We need a brace for the robot's front guards. It lies above the guard and stiffens it when somebody leans on the tip.

Two parallel, upright M4 bolts hold it, 113 mm apart, with both seats at the same height. The inner seat reaches 14 mm from its bolt toward the outer one. The bolts are 30 mm long. Other parts take up 16 mm under the brace, and the lock nut needs 5 mm. The brace's centreline will lie about 17 mm above the guard's.

With 100 N down on the tip, 198 mm out from the inner bolt, the moment there is 19.8 N m. If the brace and guard shared it purely as a couple, the brace would see 1.2 kN along its length. Size it for that; what it takes in a wall knock is to be tested. It is in full view, so it should look finished. One on each front corner, 100 a year.

A round bar with flattened ends suits an axial load and a visible place. It is turned from 6061-T6, first from one end and then from the other against the tailstock, and left bright.

The bolts leave 30 − 16 − 5 = 9 mm for the ends, so I mill the flats 8 mm apart. The ends are 12 mm in diameter and run 7 mm past each hole's centre. Holes of 4.5 mm pass square through the flats, so the brace sits level on both seats.

Between them the thinnest part is a 7 mm rod. At 1.2 kN it carries 1,200 / 38.5 = 31 MPa, far below yield. The rest of the length is a 14 mm barrel with two shallow grooves, which tapers down to the rod. The barrel hangs 3 mm below the flats, so it starts 17 mm from the inner hole, 3 mm clear of the seat.

Flats and holes are milled in V-blocks, which locate on the turned diameters.

The model, in build123d:

```python
"""Guard stay: z runs along it from the inner bolt to the outer one, and x points up along the bolts."""

from math import dist
from build123d import *

CLEAR = {2: 2.4, 3: 3.4, 4: 4.5, 5: 5.5}
STAY_L = 113
STAY_D = 14
STAY_END_D = 12
STAY_ROD = 7
STAY_FLATS = 8
STAY_BARREL = (17, 68)
STAY_EYE = 7


def outline(corners, plane=Plane.XY):
    """A closed outline through corners (x, y) or (x, y, radius)."""
    with BuildSketch(plane) as sketch:
        Polygon(*[c[:2] for c in corners], align=None)
        for radius in sorted({c[2] for c in corners if len(c) > 2}):
            spots = [c[:2] for c in corners if c[2:] == (radius,)]
            fillet([v for v in sketch.vertices() if min(dist(s, (v.X, v.Y)) for s in spots) < 1e-6], radius)
    return sketch.sketch


def chamfered(corners):
    """A turned profile (r, z), in which a third number breaks that corner."""
    points = []
    for before, corner, after in zip(corners[-1:] + corners[:-1], corners, corners[1:] + corners[:1]):
        if len(corner) == 2:
            points.append(corner)
            continue
        for other in (before, after):
            share = corner[2] / dist(corner[:2], other[:2])
            points.append(tuple(a + (b - a) * share for a, b in zip(corner[:2], other[:2])))
    return points


def section(corners):
    """The half section of a round piece about z."""
    return outline(chamfered(corners), Plane.XZ)


def along(point, way, across=None):
    """The place at a point whose z points that way."""
    return Plane(origin=point, x_dir=across, z_dir=way).location


class BlindHole(BasePartObject):
    """A flat-bottomed hole down from z = 0."""

    def __init__(self, d, depth):
        super().__init__(Solid.make_cylinder(d / 2, depth, Plane.XY.offset(-depth)), mode=Mode.SUBTRACT)


ON_FLOOR = (Align.CENTER, Align.CENTER, Align.MIN)
STAY_GROOVES, STAY_GROOVE_W, STAY_GROOVE_D = (31, 49), 2, 12
STAY_PROFILE = [(0, -STAY_EYE), (STAY_END_D / 2, -STAY_EYE, 1), (STAY_END_D / 2, STAY_BARREL[0]), (STAY_D / 2, STAY_BARREL[0] + 1),
                *[corner for z in STAY_GROOVES for corner in ((STAY_D / 2, z), (STAY_GROOVE_D / 2, z), (STAY_GROOVE_D / 2, z + STAY_GROOVE_W), (STAY_D / 2, z + STAY_GROOVE_W))],
                (STAY_D / 2, STAY_BARREL[1] - 3), (STAY_ROD / 2, STAY_BARREL[1] + 5), (STAY_ROD / 2, STAY_L - 16), (STAY_END_D / 2, STAY_L - 9),
                (STAY_END_D / 2, STAY_L + STAY_EYE, 1), (0, STAY_L + STAY_EYE)]
STAY_FLAT_SPANS = ((-STAY_EYE, STAY_BARREL[0]), (STAY_L - 16, STAY_L + STAY_EYE))

with BuildPart() as part:
    revolve(section(STAY_PROFILE), Axis.Z)
    for start, end in STAY_FLAT_SPANS:
        with Locations(*[(side * (STAY_FLATS / 2 + 2), 0, start) for side in (-1, 1)]):
            Box(4, STAY_D, end - start, align=ON_FLOOR, mode=Mode.SUBTRACT)
    with Locations(*[along((STAY_D / 2, 0, z), (1, 0, 0)) for z in (0, STAY_L)]):
        BlindHole(CLEAR[4], STAY_D)

result = part.part
```
